- Closes the front end of a welding boom and carries the mount for the welding head.
- Datum: the boom's end face and its axis.
- Boom: hollow section in structural steel, 160 high, 80 wide, walls 8 mm, outer corners 12 mm.
- The mount is a flat steel plate, 15 mm thick, with four 13.5 mm holes: 24 mm to each side of the axis, 54 above it and 46 below. It must sit square to the boom and come off for service.
- Nothing behind the end face can be reached once the boom is built.
- Load: 690 N down, 502 mm ahead of the end face.
- Needed: 30 a year, for dusty workshops.

With the boom closed behind it, the plate has to hold the threads itself. It is S235, plasma cut to the boom's own outline of 80 x 160 with 12 mm corners, and welded on.

Welding would leave it out of square, so it is cut from thicker plate and faced to 20 mm on the finished boom. The four M12 holes are tapped then too.

The head's moment at the plate's front is 690 x 0.482 = 333 N·m. Over the 100 mm between the bolt rows that pulls 3.3 kN on the upper pair, or 1.7 kN a bolt. A 20 mm plate gives an M12 thread 1.7 diameters, which is ample. The bolts lie only 8 mm inside the boom's side walls, so the plate hardly bends between them.

The model, in OpenSCAD:

```openscad
// Nose plate.

$fn = 96;

BOOM_H = 160;
BOOM_W = 80;
BOOM_R = 12;
NOSE_T = 20;
MOUNT_BOLTS = [for (y = [-24, 24], z = [-46, 54]) [y, z]];
BOLT_D = 12;
eps = 0.01;

// A rectangle with round corners, centred.
module rounded_rectangle(w, h, r) {
    offset(r) square([w - 2 * r, h - 2 * r], center = true);
}

// Stands a YZ profile up and extrudes it along +X.
module extrude_x(length) {
    rotate([90, 0, 90]) linear_extrude(length) children();
}

difference() {
    extrude_x(NOSE_T) rounded_rectangle(BOOM_W, BOOM_H, BOOM_R);

    for (spot = MOUNT_BOLTS)
        translate([-eps, spot[0], spot[1]])
            rotate([0, 90, 0])
                cylinder(d = BOLT_D, h = NOSE_T + 2 * eps);
}
```
